- Takes the belt drive of a robot's wrist motor to the shaft that leads to its reducer. Two per arm, 600 a year.
- Belt: HTD 5M, 9 mm wide, from a 20-tooth motor pulley that guides its inner edge. The speed must fall by 1.25.
- Datum: the end face of a hardened Ø14 sleeve on the shaft, z = 0, outward positive.
- The belt runs from z = 1 to z = 10.
- Shaft: Ø10, ends at z = 11.5, with a 3 × 3 × 8 mm key and an M4 end screw with a Ø14 washer.
- Room: Ø54 out to z = 13.8; only the washer and screw may stand further out.
- Torque 1.5 N m peak, reversing, up to 5,200 rpm.
- Dry chamber.

A ratio of 1.25 from 20 teeth needs 25. The toothed part is then Ø38.6. The belt pulls with 1.5 / 0.0199 = 75 N, and the key presses on the hub with 300 / (1.2 × 5) = 50 MPa, so 6061-T6 is strong enough and keeps the spinning mass low. 

The body is turned and its bore reamed, then the grooves are milled and the keyway broached.

The teeth are 10.5 mm wide. One flange, Ø43.6 and 1.5 mm thick, stands at the outer end, 0.5 mm off the belt. The motor pulley guards the other edge, so a second flange isn't needed, and the endless belt, laid over this flange first, slips onto the motor pulley's open end.

The pulley is 12 mm long, 0.5 mm more than the shaft behind it. The end washer therefore clamps it firmly against the sleeve.

CAD program (build123d, mm):

```python
"""Shaft pulley. Its seat on the sleeve, the brief's z = 0, lies at z = 1 here; outward is +Z."""

import math
from typing import NamedTuple
from build123d import *

ORIGIN = Location()


def polar(r, angle, centre=(0, 0)):
    return centre[0] + r * math.cos(math.radians(angle)), centre[1] + r * math.sin(math.radians(angle))


def paired(points):
    """The points and their mirror images across the first axis."""
    return [*points, *((u, -v) for u, v in reversed(points) if v)]


class Side(NamedTuple):
    """A face that is machined: the XY plane of frame, with the air on its +Z (out = 1) or -Z (out = -1) side."""
    frame: Location
    out: int

    def at(self, point=(0, 0), lift=0):
        return self.frame * Pos(*point, self.out * lift) * Rot(0 if self.out > 0 else 180, 0, 0)

    def lifted(self, lift):
        return Side(self.frame * Pos(0, 0, self.out * lift), self.out)


def side(way, level, centre=(0, 0)):
    """The face at x, y or z = level that looks along way; its points are (y, z), (x, z) or (x, y)."""
    plane, sign = {"X": (Plane.YZ, 1), "Y": (Plane.XZ, -1), "Z": (Plane.XY, 1)}[way[1]]
    return Side(plane.location * Pos(*centre, sign * level), sign if way[0] == "+" else -sign)


def disc(r, centre=(0, 0)):
    with BuildSketch() as sketch, Locations(centre):
        Circle(r)
    return sketch.sketch


def outline(points):
    """A polygon of (u, v) or (u, v, corner radius)."""
    flat = [p[:2] for p in points]
    clockwise = sum(a[0] * b[1] - b[0] * a[1] for a, b in zip(flat, flat[1:] + flat[:1])) < 0
    with BuildSketch() as sketch:
        Polygon(*(flat[::-1] if clockwise else flat), align=None)
        for u, v, *r in points:
            if r and r[0]:
                fillet(sketch.vertices().sort_by_distance((u, v, 0))[0], r[0])
    return sketch.sketch


def pull(sketch, axis, start, end, draft=0, mode=Mode.ADD):
    """Extrudes a sketch of (y, z), (x, z) or (x, y) along X, Y or Z, narrowing by the draft."""
    begin = side(("+" if end > start else "-") + axis, start)
    face = begin.frame * sketch.face()
    way = Plane(begin.at()).z_dir
    extrude(face if face.normal_at().dot(way) > 0 else -face, amount=abs(end - start), taper=draft, mode=mode)


def turn(profile, at=ORIGIN, mode=Mode.ADD):
    """Revolves a closed profile of (radius, z) or (radius, z, corner radius) about the Z of at."""
    plane = Plane(at)
    revolve(at * (Plane.XZ.location * outline(profile).face()), Axis(plane.origin, plane.z_dir), mode=mode)


def tube(inner, outer, z0, z1):
    return [(inner / 2, z0), (outer / 2, z0), (outer / 2, z1), (inner / 2, z1)]


KEYS = {8: (3, 1.8, 1.4), 10: (3, 1.8, 1.4), 14: (5, 3, 2.3), 19: (6, 3.5, 2.8), 22: (6, 3.5, 2.8)}  # DIN 6885: width, depth in the shaft, in the hub


def keyway(bore, z0, z1):
    width, _, deep = KEYS[bore]
    with Locations((0, 0, z0)):
        Box(bore / 2 + deep, width, z1 - z0, align=(Align.MIN, Align.CENTER, Align.MIN), mode=Mode.SUBTRACT)


COLLAR = 4
WRIST_SHAFT = 10
BELT_PITCH = 5
PULLEY_TEETH = (20, 25)
PULLEY_R = [BELT_PITCH * n / (2 * math.pi) - 0.57 for n in PULLEY_TEETH]
PULLEY_WIDE, PULLEY_RIM = 13, 1.5
GROOVE_R, TOOTH_DEEP, FLARE, TIP_R = 1.65, 2.2, 6, 0.5  # the groove of HTD 5M
SLEEVE = WRIST_SHAFT, 14, 5  # the sleeve that the pulley seats on: bore, outside diameter, length
PULLEY_BACK = SLEEVE[2] - COLLAR
SHAFT_PULLEY = [(WRIST_SHAFT / 2, PULLEY_BACK), (PULLEY_R[1], PULLEY_BACK), (PULLEY_R[1], PULLEY_WIDE - PULLEY_RIM), (PULLEY_R[1] + 2.5, PULLEY_WIDE - PULLEY_RIM),
                (PULLEY_R[1] + 2.5, PULLEY_WIDE), (WRIST_SHAFT / 2, PULLEY_WIDE)]


def pulley_groove(k):
    """One side of the groove that lies on +X: the centres of its root's arc and its tip's, and the way from the first to the flank."""
    root, out, flank = Vector(PULLEY_R[k] - TOOTH_DEEP + GROOVE_R, 0), Vector(polar(1, 90 + FLARE)), Vector(polar(1, FLARE))
    start = root + out * (GROOVE_R + TIP_R)
    along = math.sqrt(start.dot(flank) ** 2 + (PULLEY_R[k] - TIP_R) ** 2 - start.length ** 2) - start.dot(flank)
    return root, start + flank * along, out


profile = SHAFT_PULLEY
k = 1
z0 = PULLEY_BACK
z1 = PULLEY_WIDE - PULLEY_RIM

root, tip, out = pulley_groove(k)
foot, knee, land = (tuple(p)[:2] for p in (root + out * GROOVE_R, tip - out * TIP_R, tip.normalized() * PULLEY_R[k]))
step = 360 / PULLEY_TEETH[k]
with BuildLine() as tooth:
    RadiusArc(knee, land, -TIP_R)
    Line(foot, knee)
    mirror(about=Plane.XZ)
    ThreePointArc(*paired([foot, (root.X - GROOVE_R, 0)]))
    RadiusArc(land, polar(PULLEY_R[k], step - tip.get_angle(Vector(1, 0))), -PULLEY_R[k])
with BuildSketch() as teeth:
    make_face([Rot(0, 0, n * step) * edge for n in range(PULLEY_TEETH[k]) for edge in tooth.edges()])
with BuildPart() as part:
    turn(profile)
    turn(tube(2 * PULLEY_R[k] - 3 * TOOTH_DEEP, 3 * PULLEY_R[k], z0, z1), mode=Mode.SUBTRACT)
    pull(teeth.sketch - disc(profile[0][0] + 1), "Z", z0, z1)
    keyway(round(2 * profile[0][0]), profile[0][1], PULLEY_WIDE)

result = part.part
```
